This fitting joins a rubber vacuum bellows to a gripper and carries its air. Depths count down from the holder's face.

- Holder: G3/8 female port (ISO 228-1), 11 mm deep, countersunk to 17 mm at most, in a flat face 30 mm across.
- Seal: an O-ring, 16.5 × 2 mm, pressed against that face.
- Bellows: its rubber surrounds the fitting from 1 mm depth, 43.5 mm across. Its inner roof lies 8.5 mm deep outside a 34 mm circle and 11 mm deep at the middle. At least 2 mm of rubber must cover the fitting's rim.
- In the bellows mould it stands on a core shoulder 14 mm across, at 11 mm depth.
- Tightened from below with an 8 mm hexagon key (ISO 2936).
- Clear air way: 8 mm or more.
- The bellows pulls down with 120 N and must not twist off.
- Mass: 25 g at most.
- 10,000 a year.

The 25 g limit decides the material: the piece takes 7.4 cm³, which is 20 g in aluminium and 58 g in steel. It is nearly all round, so I turn it from bar, stud and anchor together, and the key's torque crosses no joint.

The stud is 10 mm long, for the 11 mm port. The O-ring groove is 1.5 mm deep, which squeezes the 2 mm cord by a quarter. Its inner wall is 17 mm across, just clear of the 16.66 mm thread, so a mill can cut it beside the stud.

A plate 39 mm across and 2.5 mm thick carries the pull and leaves 2.25 mm of rubber outside it. Beyond the 30.5 mm flange and less its holes it offers 425 mm², so 120 N presses at 0.28 N/mm². Rubber fills the eight 2.5 mm holes and stops twisting.

The socket is broached 8.15 mm across flats over an 8.3 mm drilled hole. Its corners, 9.4 mm across, run out into a 9.5 mm bore.

CAD program (FreeCAD, mm):

```python
"""Insert."""

import math

import FreeCAD as App
import Part
from FreeCAD import Vector

ROOF_Z = -11
STUD_D = 16.66  # G3/8 A, ISO 228-1
STUD_L = 10
NECK_D = 14.8
NECK_H = 2.5  # above the seating face
FLANGE_D = 30.5
FLANGE_CHAMFER = 1
GROOVE_OUTER_D = 22
GROOVE_INNER_D = 17  # this wall backs the O-ring against the vacuum; it clears the thread and leaves a ledge round the neck
GROOVE_DEPTH = 1.5  # the holder's face squeezes the O-ring by a quarter
ANCHOR_D = 39  # a plate buried in the collar carries the pull
ANCHOR_DEPTH = 3.5
ANCHOR_T = 2.5
ANCHOR_HOLES = 8  # the bellows runs through them and can't twist off
ANCHOR_HOLE_D = 2.5
ANCHOR_PCD = 34
HUB_D = 22
HUB_DEPTH = 9.5
END_D = 14  # the bare end in the roof, on which the insert stands in the mould
BORE_D = 9.5
HEX_AF = 8.15  # for an 8 mm key, ISO 2936
HEX_DRILL = 8.3
HEX_DEPTH = 12  # up from that end
DRILL_POINT = 118
EDGE = 0.3  # lead-ins and broken edges
CORNER_R = 0.4  # turned inside corners
STUD_CHAMFER = (STUD_D - NECK_D) / 2


def slope(angle):
    return math.tan(math.radians(angle))


def half_section(*corners):
    """A closed outline in the XZ plane through corners (r, z), or (r, z, radius) where one is rounded."""
    points = [Vector(c[0], 0, c[1]) for c in corners]
    edges = []
    last = points[-1]
    for i, corner in enumerate(corners):
        point = points[i]
        if len(corner) == 3:
            radius = corner[2]
            back = (points[i - 1] - point).normalize()
            ahead = (points[(i + 1) % len(points)] - point).normalize()
            half = back.getAngle(ahead) / 2
            start = point + back * (radius / math.tan(half))
            end = point + ahead * (radius / math.tan(half))
            middle = point + (back + ahead).normalize() * (radius / math.sin(half) - radius)
            edges.append(Part.LineSegment(last, start).toShape())
            edges.append(Part.Arc(start, middle, end).toShape())
            last = end
        else:
            edges.append(Part.LineSegment(last, point).toShape())
            last = point
    return Part.Face(Part.Wire(edges))


def insert_section():
    """The insert's outside below the seating face: end, hub, anchor plate and flange."""
    flange, anchor, hub, end = FLANGE_D / 2, ANCHOR_D / 2, HUB_D / 2, END_D / 2
    top, bottom = -ANCHOR_DEPTH, -ANCHOR_DEPTH - ANCHOR_T
    return half_section(
        (0, 0),
        (0, ROOF_Z),
        (end, ROOF_Z),
        (end, -HUB_DEPTH, CORNER_R),
        (hub - EDGE, -HUB_DEPTH),
        (hub, EDGE - HUB_DEPTH),
        (hub, bottom),
        (anchor - EDGE, bottom),
        (anchor, bottom + EDGE),
        (anchor, top - EDGE),
        (anchor - EDGE, top),
        (flange, top, CORNER_R),
        (flange, -FLANGE_CHAMFER),
        (flange - FLANGE_CHAMFER, 0),
    )


crest, neck = STUD_D / 2, NECK_D / 2
stud = half_section(
    (0, 0),
    (neck, 0),
    (neck, NECK_H),
    (crest, NECK_H + STUD_CHAMFER),
    (crest, STUD_L - STUD_CHAMFER),
    (neck, STUD_L),
    (0, STUD_L),
)
bore, drill, step_z = BORE_D / 2, HEX_DRILL / 2, ROOF_Z + HEX_DEPTH
air_way = half_section(
    (0, ROOF_Z),
    (drill + EDGE, ROOF_Z),
    (drill, ROOF_Z + EDGE),
    (drill, step_z - (bore - drill) / slope(DRILL_POINT / 2)),
    (bore, step_z),
    (bore, STUD_L - EDGE),
    (bore + EDGE, STUD_L),
    (0, STUD_L),
)
origin, axis = Vector(0, 0, 0), Vector(0, 0, 1)
body = insert_section().revolve(origin, axis, 360)
body = body.fuse(stud.revolve(origin, axis, 360)).removeSplitter()
neck_edges = [
    e
    for e in body.Edges
    if isinstance(e.Curve, Part.Circle) and abs(e.Curve.Center.z) < 1e-4 and abs(e.Curve.Radius - neck) < 1e-4
]
body = body.makeFillet(CORNER_R, neck_edges)
body = body.cut(air_way.revolve(origin, axis, 360))

# O-ring groove
groove_base = Vector(0, 0, -GROOVE_DEPTH)
groove = Part.makeCylinder(GROOVE_OUTER_D / 2, GROOVE_DEPTH, groove_base).cut(
    Part.makeCylinder(GROOVE_INNER_D / 2, GROOVE_DEPTH, groove_base)
)
body = body.cut(groove)

# Key socket, reached through the mouth of the cup
hex_r = HEX_AF / 2 / math.cos(math.radians(30))
hex_points = [
    Vector(hex_r * math.cos(math.radians(60 * i)), hex_r * math.sin(math.radians(60 * i)), ROOF_Z) for i in range(6)
]
socket = Part.Face(Part.makePolygon(hex_points + hex_points[:1])).extrude(Vector(0, 0, HEX_DEPTH))
body = body.cut(socket)

hole = Part.makeCylinder(ANCHOR_HOLE_D / 2, -ROOF_Z, Vector(ANCHOR_PCD / 2, 0, ROOF_Z))
for i in range(ANCHOR_HOLES):
    body = body.cut(hole.rotated(origin, axis, i * 360 / ANCHOR_HOLES))

result = body.removeSplitter()
Part.show(result)
```
